- Brings a motor's power cable out through the top of its housing, across a joint between two metal parts.
- Datum: the flat metal top, under the cable's axis; x across, y forward.
- Cable gland: M10 x 1, 5 mm of thread, hexagon 13 across flats, screwed in from above.
- Foam gasket: 12.4 wide in x, 14.5 long, 1.5 thick, to be squeezed to 1.
- Two M2.5 x 6 socket screws at (±8.5, -2.7), heads 4.5 across. Blind threads below, 3.5 deep.
- Room: 39 wide, 8.5 behind the datum, 9 high without the gland.
- Load: 30 N pull on the cable. Coolant drips, about 80 °C, near 200 V wiring.
- 20,000 a year.

Foam alone would let the block sink and rock as the screws are tightened. So two rails, 1 mm deep, land on the metal either side of the gasket: they set its squeeze at 33% and take the screws' force.

I mould it in PBT with 30% glass, flame-rated V0, which insulates and stands the heat. The block is 22 x 14.5 and 5.2 high above the rails, just enough for the gland's 5 mm of thread. That thread is tapped after moulding, since forming it in the mould would need an unscrewing core.

The two rear corners are cut down to 2.2 mm so that the screw heads sit beside the gland. The screws then reach 2.8 mm into their threads and cannot bottom. About 1.3 mm of wall remains between these recesses and the gland's thread. Two pockets from below thin out the front corners against sink marks.

The part in build123d (millimetres):

```python
"""Power outlet. z = 0 is the block's underside between the rails, 1 mm above the metal top."""

import math
from build123d import *

BLEND_R = 0.5                   # the inside corners of this block get 0.1 less
M25_CLEAR = 2.9
POWER_GAP = 1
POWER_L = 14.5
POWER_W = 22
POWER_H = 5.2
POWER_R = 2.5
POWER_SCREW_X, POWER_SCREW_Z, POWER_LUG_T = 8.5, 2.7, 2.2
POWER_POCKETS, POWER_POCKET_D = [(-8.4, 3.6), (8.4, 3.6)], 2.4
POWER_GASKET_W = 12.4
GLAND_THREAD = (10, 1)


def level(z):
    return Plane.XY.offset(z)


def circles(plane, places, d):
    with BuildSketch(plane) as holes:
        with Locations(*places):
            Circle(d / 2)
    return holes.sketch


def drafted(sketch, amount, angle):
    """A level sketch pulled along Z, its sides leaning in by the draft."""
    way = (0, 0, math.copysign(1, amount))
    with BuildPart() as prisms:
        for face in sketch.faces():
            with BuildPart(mode=Mode.PRIVATE) as prism:
                extrude(face, amount=abs(amount), dir=way)
                draft(prism.faces().filter_by(Axis.Z, reverse=True), Plane(face.center(), z_dir=way), angle)
            add(prism.part)
    return prisms.part


def inside_corners(part):
    """The edges at which two faces meet in a hollow."""
    normals = {}
    for face in part.faces():
        for edge in face.edges():
            normals.setdefault(edge, []).append(face.normal_at(edge @ 0.5))
    return ShapeList(edge for edge, (a, *b) in normals.items() if b and a.get_angle(b[0]) > 20 and part.solid().is_inside(edge @ 0.5 + (a - b[0]) / 50))


POWER_SCREWS = [(-POWER_SCREW_X, -POWER_SCREW_Z), (POWER_SCREW_X, -POWER_SCREW_Z)]


def power_outlet_moulding():
    with BuildPart() as block:
        with BuildSketch(mode=Mode.PRIVATE) as plan:
            RectangleRounded(POWER_W, POWER_L, POWER_R)
        add(drafted(plan.sketch, POWER_H, 1.5))
        fillet(block.edges().group_by(Axis.Z)[-1], 0.8)
        # two rails land on the housing, with the gasket between them
        with BuildSketch(mode=Mode.PRIVATE) as plan:
            RectangleRounded(POWER_W, POWER_L, POWER_R)
            Rectangle(POWER_GASKET_W + 0.2, POWER_W, mode=Mode.SUBTRACT)
        add(drafted(plan.sketch, -POWER_GAP, 1.5))
        # the screw heads sit in the rear corners
        with BuildSketch(level(POWER_H), mode=Mode.PRIVATE) as plan:
            with Locations(*[(x + math.copysign(2.5, x), y - 2.5) for x, y in POWER_SCREWS]):
                RectangleRounded(10.2, 10.2, 2.6)
        add(drafted(plan.sketch, POWER_LUG_T - POWER_H, 2), mode=Mode.SUBTRACT)
        with Locations(*POWER_SCREWS):
            Hole(M25_CLEAR / 2)
        # cored out from below
        add(drafted(circles(level(-POWER_GAP), POWER_POCKETS, POWER_POCKET_D), POWER_GAP + POWER_H - 1.8, 2), mode=Mode.SUBTRACT)
        add(drafted(circles(level(0), [(0, 0)], GLAND_THREAD[0] - GLAND_THREAD[1] - 0.4), POWER_H, 1), mode=Mode.SUBTRACT)
        fillet(inside_corners(block.part).filter_by_position(Axis.Z, 1, POWER_H), BLEND_R - 0.1)
    return block.part


with BuildPart() as block:
    add(power_outlet_moulding())
    Hole(GLAND_THREAD[0] / 2)

result = block.part
```
